The user's tooling bolts to this part of a linear axis, 68 mm above the bed, in two rows 90 mm apart, with M5 screws at 26.5 and 46.5 mm either side of the middle and a 5 mm dowel between them. It stands at 42.6 mm on two ribs, 51 mm between centres, with M4 threads at 20 and 46 mm and, on one rib, dowels at 33 mm; it rises through a 68 mm opening in a profile 50 mm high, while a 76 mm steel strip runs between the rows, 61.7 mm high out to 45 mm along and down to 50 mm at 97 mm. It bears 4,092 N sideways on top, holds two belt ends at 510 N each by M4 screws 46.1 mm high, leads grease from its sides to carriages 54.25 mm along and 26.5 mm across, and is made 2,000 times a year. A cover 81.2 mm wide and 2 mm thick slides in between the rows, its underside 64.8 mm high. End caps snap into the sides by tabs 5.4 mm wide and 22 mm long, 61 mm high, with barbs that catch 15.7 mm in. A switch flag takes M3 screws on either side, 17 mm either way from the middle and 57 mm high.

Tooling rows 90 mm apart over a 68 mm opening call for a section like a tray on a neck. It is constant along the travel, so I extrude it in 6063-T6 and mill the rest.

The neck is 64 mm wide and clears the opening by 2 mm a side. Two ledges carry the tooling, and both are faced in one setting so that they lie in one plane. Between them a bridge, 7 mm thick at its edges, stays under the strip. Beyond 60 mm from the middle the bridge is cut away, because the strip comes down there.

The side load puts 2,046 N on each ledge, 13 mm above the bridge's middle. Over the bridge's 120 mm length that is about 27 MPa.

The belt screws thread into the neck's ends. Cross holes from the sides meet upright ones above the carriages for grease. One dowel hole is a slot, so the dowels' spacing needn't match exactly.

The model, in CadQuery:

```python
"""Slide body. Origin under its middle, at the height of the profile's base."""

import math
import cadquery as cq

SIDES = (1, -1)
PITCH = {3: 0.5, 4: 0.7, 5: 0.8}
CLEAR = {3: 3.4, 4: 4.5}  # ISO 273, medium
DOWEL_D, DOWEL_L = 4, 12  # ISO 2338
DOWEL_SLIP = DOWEL_D + 0.02
DOWEL_SEAT = DOWEL_L / 2 + 0.5
DOWEL_SLOT_L = DOWEL_SLIP + 1  # the second dowel of a pair goes into a slot, so that their pitch needn't match
NIPPLE_SHANK_L = 4.5
RAIL_Y = 26.5
CARRIAGE_X = 54.25
NECK_W, NECK_Z = 64, 42.6  # the neck's width, and the height of the two ribs on which it stands
TUNNEL_W = 38
RIB_Y = (TUNNEL_W + NECK_W) / 4
SLIDE_SCREWS = [(side * x, side * RIB_Y) for side in SIDES for x in (-46, -20, 20, 46)]
SLIDE_SCREW_SEAT = NECK_Z + 3
SLIDE_SINK_D = 8
SLIDE_DOWELS = [(end * 33, RIB_Y) for end in SIDES]
SLIDE_L, SLIDE_W, SLIDE_Z0, SLIDE_H = 180, 98, 51.5, 68
LEDGE_Y, BRIDGE_Z = 39.5, 58.5
VOID_W, VOID_Z0, VOID_Z1 = 33, 50, 56
BRIDGE_X, NOTCH_R = 60, 4.5  # the ends are cut away between the ledges, for the strip
LOAD_Y, LOAD_XS, LOAD_DOWEL_D = 45, (-46.5, -26.5, 26.5, 46.5), 5  # M5, and 5 H7 in the middle
LOAD_THREAD, LOAD_DOWEL_DEEP = 10, 8
FLAG_X, FLAG_Z, FLAG_THREAD = 17, 57, 5.5  # M3 for the switch flag
GREASE_X, GREASE_Z, GREASE_SINK_D, GREASE_SINK = CARRIAGE_X, 56.2, 6.5, 3
GREASE_D = 2.5  # passage from each side and down toward each carriage
NIPPLE_THREAD, GREASE_DEEP = NIPPLE_SHANK_L + 1, SLIDE_W / 2 - RAIL_Y + 1.5
TAB_Z, TAB_H, TAB_L, TAB_T = 61, 5.6, 23, 2
LATCH_X, LATCH_L, LATCH_DEEP, LATCH_R = 15.5, 4, 0.8, 1.3  # notch under the tab, from the slide's end
COVER_Z, COVER_T, COVER_LAP, COVER_PLAY = 64.8, 2, 1.5, 0.4  # it runs in a groove in each ledge
TENSION_Z = 46.1
TENSION_THREAD = 14


def mirrored(half):
    """A closed outline from its right half."""
    return half + [(-a, b) for a, b in half[::-1]]


def bore(part, at, along, d, deep, point=False):
    """Sinks a plain hole into the part; point: it ends in a drill's cone."""
    at, along = cq.Vector(at), cq.Vector(along)
    part = part.cut(cq.Solid.makeCylinder(d / 2, deep, at, along))
    if point:
        tip = d / 2 * math.tan(math.radians(20))
        part = part.cut(cq.Solid.makeCone(d / 2, 0, tip, at + along * deep, along))
    return part


def tap_drill_depth(size, deep):
    return deep + 3 * PITCH[size]


def tapped(part, at, along, size, deep):
    """A blind metric thread with its tap drill."""
    part = bore(part, at, along, size - PITCH[size], tap_drill_depth(size, deep), point=True)
    return bore(part, at, along, size, deep)


def dowel_seats(part, mouths, along):
    """Where a pair of dowels slips in: a reamed hole, and a slot that points at it."""
    for at in mouths:
        part = bore(part, at, along, DOWEL_D - 0.2, DOWEL_SEAT + 1, point=True)
    part = bore(part, mouths[0], along, DOWEL_SLIP, DOWEL_SEAT)
    toward = cq.Vector(mouths[0]) - cq.Vector(mouths[1])
    slot = cq.Workplane(cq.Plane(mouths[1], toward, along)).slot2D(DOWEL_SLOT_L, DOWEL_SLIP).extrude(DOWEL_SEAT)
    return part.cut(slot)


# The extrusion
half = [
    (NECK_W / 2, NECK_Z),
    (NECK_W / 2, SLIDE_Z0),
    (SLIDE_W / 2, SLIDE_Z0),
    (SLIDE_W / 2, SLIDE_H),
    (LEDGE_Y, SLIDE_H),
    (LEDGE_Y, BRIDGE_Z),
]
slide = (
    cq.Workplane("YZ")
    .polyline(mirrored(half))
    .close()
    .extrude(SLIDE_L / 2, both=True)
    .edges("|X")
    .filter(lambda e: SLIDE_Z0 - 0.1 < e.Center().z < BRIDGE_Z + 0.1)
    .fillet(0.5)
)
groove = cq.Workplane("XY", origin=(0, 0, COVER_Z)).box(
    SLIDE_L, 2 * (LEDGE_Y + COVER_LAP), COVER_T + COVER_PLAY, centered=(True, True, False)
)
void = (
    cq.Workplane("XY", origin=(0, 0, VOID_Z0))
    .box(SLIDE_L, VOID_W, VOID_Z1 - VOID_Z0, centered=(True, True, False))
    .edges("|X")
    .fillet(2)
)
notches = (
    cq.Workplane("XY", origin=(0, 0, NECK_Z))
    .rarray(2 * BRIDGE_X + SLIDE_L, 1, 2, 1)
    .rect(SLIDE_L, 2 * LEDGE_Y)
    .extrude(SLIDE_H)
    .edges("|Z")
    .fillet(NOTCH_R)
)
slide = slide.cut(groove).cut(void).cut(notches)

for side in SIDES:
    flank, inward = side * SLIDE_W / 2, (0, -side, 0)
    flank_plane = cq.Plane((0, flank, TAB_Z), (1, 0, 0), inward)
    # slots for the end caps' tabs
    tabs = cq.Workplane(flank_plane).rarray(SLIDE_L, 1, 2, 1).slot2D(2 * TAB_L, TAB_H).extrude(TAB_T)
    # notches for their barbs
    latches = (
        cq.Workplane(flank_plane)
        .rarray(SLIDE_L - 2 * LATCH_X - LATCH_L, 1, 2, 1)
        .rect(LATCH_L, TAB_H)
        .extrude(TAB_T + LATCH_DEEP)
        .edges("|Y")
        .fillet(LATCH_R)
    )
    slide = slide.cut(tabs).cut(latches)
    for x in LOAD_XS:
        slide = tapped(slide, (x, side * LOAD_Y, SLIDE_H), (0, 0, -1), 5, LOAD_THREAD)
    slide = bore(slide, (0, side * LOAD_Y, SLIDE_H), (0, 0, -1), LOAD_DOWEL_D, LOAD_DOWEL_DEEP)
    slide = bore(slide, (0, side * LOAD_Y, SLIDE_H), (0, 0, -1), LOAD_DOWEL_D - 0.2, LOAD_DOWEL_DEEP + 1, point=True)
    for end in SIDES:
        slide = tapped(slide, (end * FLAG_X, flank, FLAG_Z), inward, 3, FLAG_THREAD)
        port = (end * GREASE_X, flank, GREASE_Z)
        slide = bore(slide, port, inward, GREASE_SINK_D, GREASE_SINK)
        slide = bore(slide, port, inward, 3, GREASE_SINK + NIPPLE_THREAD)
        slide = bore(slide, port, inward, GREASE_D, GREASE_DEEP, point=True)
        slide = bore(slide, (end * GREASE_X, side * RAIL_Y, NECK_Z), (0, 0, 1), GREASE_D, GREASE_Z - NECK_Z, point=True)

for end in SIDES:
    slide = tapped(slide, (end * BRIDGE_X, 0, TENSION_Z), (-end, 0, 0), 4, TENSION_THREAD)
slide = dowel_seats(slide, [(x, y, NECK_Z) for x, y in SLIDE_DOWELS], (0, 0, 1))
slide = (
    slide.copyWorkplane(cq.Workplane("XY", origin=(0, 0, BRIDGE_Z)))
    .pushPoints(SLIDE_SCREWS)
    .cboreHole(CLEAR[4], SLIDE_SINK_D, BRIDGE_Z - SLIDE_SCREW_SEAT)
)

result = slide
```
